We need an end stop, for both directions, in the head of a balanced arm. Datum: the head's lower pivot, x forward, z up. The upper pivot is at (42, 83). Two bars, 50 mm wide and 40 mm high, run backwards from these pivots between plates 64 mm apart.

At the top of the lift the bars climb towards the head at 17 degrees, and the upper bar's underside must stop. At the foot they fall towards it at 53 degrees, and the lower bar's top must stop. Two 8 mm steel pins cross between the plates at (11, 40.5) and (28, 46) to hold your part. A housing fills the space below z = 34 from x = 36 forward.

If a tool slips out, the upper bar arrives with about 4 J. Indoors; 150 a year.

One block between the bars can stop both, if each bar meets a face at its own angle. The upper face slopes at 17 degrees and is 42 mm long; the rear flank slopes at 53 degrees and is 24 mm long. Each bar therefore lands flat and not on an edge.

The material is NBR of 90 Shore A, to take the 4 J quietly without letting the bar sink far. The peak force is still to be tested. About 7 mm of rubber lies between the pins and the upper face.

The block is 63 mm wide, half a millimetre clear of each plate. Its holes are 7.8 mm, so they grip the 8 mm pins. The front nose ends at (47, 41), above the housing.

At its stop each bar leaves no gap to the pad, and a finger put in from behind would be crushed there. No shape of the pad cures this, since a stop has to touch. The upper bar's designer is therefore asked for a warning of crushed hands (ISO 7010 W024), 25 mm high, on both sides of that bar, just behind the plates; the bar's sides are 40 mm high and have room for it. It must be on before the arm is used. The hazard itself remains, and the warning only points it out.

The outline is the same all the way through and the holes are straight, so a two-part mould makes it.

The model, in CadQuery:

```python
"""Lift pad; x forward and y up from the head's lower pivot, z across the arm."""

import cadquery as cq

LIFT_LOW, LIFT_HIGH = -53, 17  # the bars stay 27 apart, over the 25 that ISO 13854 asks for fingers, but each closes on this pad
PIVOT_STEP = (42, 83)
BAR_H = 40
UPPER_LAND, LOWER_LAND, LIFT_PAD_NOSE, LIFT_PAD_W = (16, 58), (41, 17), (47, 41), 63
LIFT_PAD_PINS = [(11, 40.5), (28, 46)]
LIFT_PAD_HOLE = 7.8


def lift_pad_outline():
    """The upper bar lands flat on its back at the top of the lift, the lower bar on its flank at the foot."""
    upper = cq.Location((*PIVOT_STEP, 0), (0, 0, 1), LIFT_HIGH)
    lower = cq.Location((0, 0, 0), (0, 0, 1), LIFT_LOW)
    lands = [upper * cq.Location((-x, -BAR_H / 2, 0)) for x in UPPER_LAND] + [lower * cq.Location((-x, BAR_H / 2, 0)) for x in LOWER_LAND]
    return [*[land.toTuple()[0][:2] for land in lands], LIFT_PAD_NOSE]


result = (
    cq.Workplane("XY")
    .polyline(lift_pad_outline())
    .close()
    .extrude(LIFT_PAD_W / 2, both=True)
    .edges("|Z")
    .edges("not >X")
    .fillet(1)
    .edges("|Z")
    .edges(">X")
    .fillet(2)
    .faces(">Z")
    .workplane(origin=(0, 0, 0))
    .pushPoints(LIFT_PAD_PINS)
    .hole(LIFT_PAD_HOLE)
)
```
